Pivot pins in a harvester head must not turn in their frame plates, or they wear the bores. This part sits on the plate's outer face and holds the pin's head.
- Datum: the axis of the 35 mm pin bore, and the plate's face.
- Pin head: 50 mm across, with two parallel flats 36 mm apart; 8 mm high on some pins and 9.5 mm on others.
- The pin must drop in and pull out by hand after painting.
- Friction tries to turn the pin with up to 160 Nm.
- Exposed to mud and knocks from branches.
- 240 a year.

A ring with the head's own outline stops the pin without a key or an extra screw. I cut it from 7.9 mm S355 plate and weld it to the frame, so it needs no machining.

The opening is 36.6 mm across its flats and 51 mm across its rounds. That leaves 0.3 mm at each flat for paint and dirt, and lets the pin rock about 1° before it stops. The head's corners lie 35 mm apart along a flat, so 160 Nm becomes a pair of forces of about 4.6 kN.

Outside, the collar is 72 mm across with flats at 60 mm. This leaves a wall of 10.5 to 11.7 mm all round, enough to carry the corner forces into the weld. The collar stands level with the 8 mm heads and shields their edge from branches. The 9.5 mm heads stand 1.6 mm proud of it, so their top edge still takes knocks.

The part in build123d (millimetres):

```python
"""Big collar."""

import math
from functools import cache
from build123d import *

T8 = 7.94
BIG = (35, 50, 36, 72, 48)


def polar(r, angle, about=(0, 0)):
    return about[0] + r * math.cos(math.radians(angle)), about[1] + r * math.sin(math.radians(angle))


def arc(about, r, start, end):
    """Three entries of an outline: an arc between two angles."""
    return [polar(r, start, about), ("via", *polar(r, (start + end) / 2, about)), polar(r, end, about)]


def outline(points):
    """A face in XY with straight sides, rounded corners and arcs."""
    flat = []
    for i, p in enumerate(points):
        if p[0] == "via" or len(p) == 2:
            flat.append(p)
            continue
        here = Vector(*p[:2])
        back, on = ((Vector(*q[:2]) - here).normalized() for q in (points[i - 1], points[(i + 1) % len(points)]))
        half = math.radians(back.get_angle(on)) / 2
        ends = [here + way * (p[2] / math.tan(half)) for way in (back, on)]
        middle = here + (back + on).normalized() * (p[2] / math.sin(half) - p[2])
        flat += [(ends[0].X, ends[0].Y), ("via", middle.X, middle.Y), (ends[1].X, ends[1].Y)]
    edges = []
    for i, p in enumerate(flat):
        q = flat[(i + 1) % len(flat)]
        if q[0] == "via":
            edges.append(Edge.make_three_point_arc(p, q[1:], flat[(i + 2) % len(flat)]))
        elif p[0] != "via" and math.dist(p, q) > 1e-6:
            edges.append(Edge.make_line(p, q))
    face = Face(Wire(edges))
    return face if face.normal_at().Z > 0 else -face


def flatted(d, flats):
    """A circle with two upright flats."""
    a = math.degrees(math.acos(flats / d))
    return [*arc((0, 0), d / 2, a, 180 - a), *arc((0, 0), d / 2, 180 + a, 360 - a)]


def pad(points, thick, z=0, on=Plane.XY, mode=Mode.ADD):
    extrude(on.offset(z) * outline(points), amount=thick, dir=on.z_dir, mode=mode)


def pocket(points, deep, z=0, on=Plane.XY):
    pad(points, deep, z, on, Mode.SUBTRACT)


@cache
def make_big_collar():
    with BuildPart() as p:
        pad(flatted(BIG[3], BIG[2] + 24), T8)
        pocket(flatted(BIG[1] + 1, BIG[2] + 0.6), T8)
    return p.part


result = make_big_collar()
```
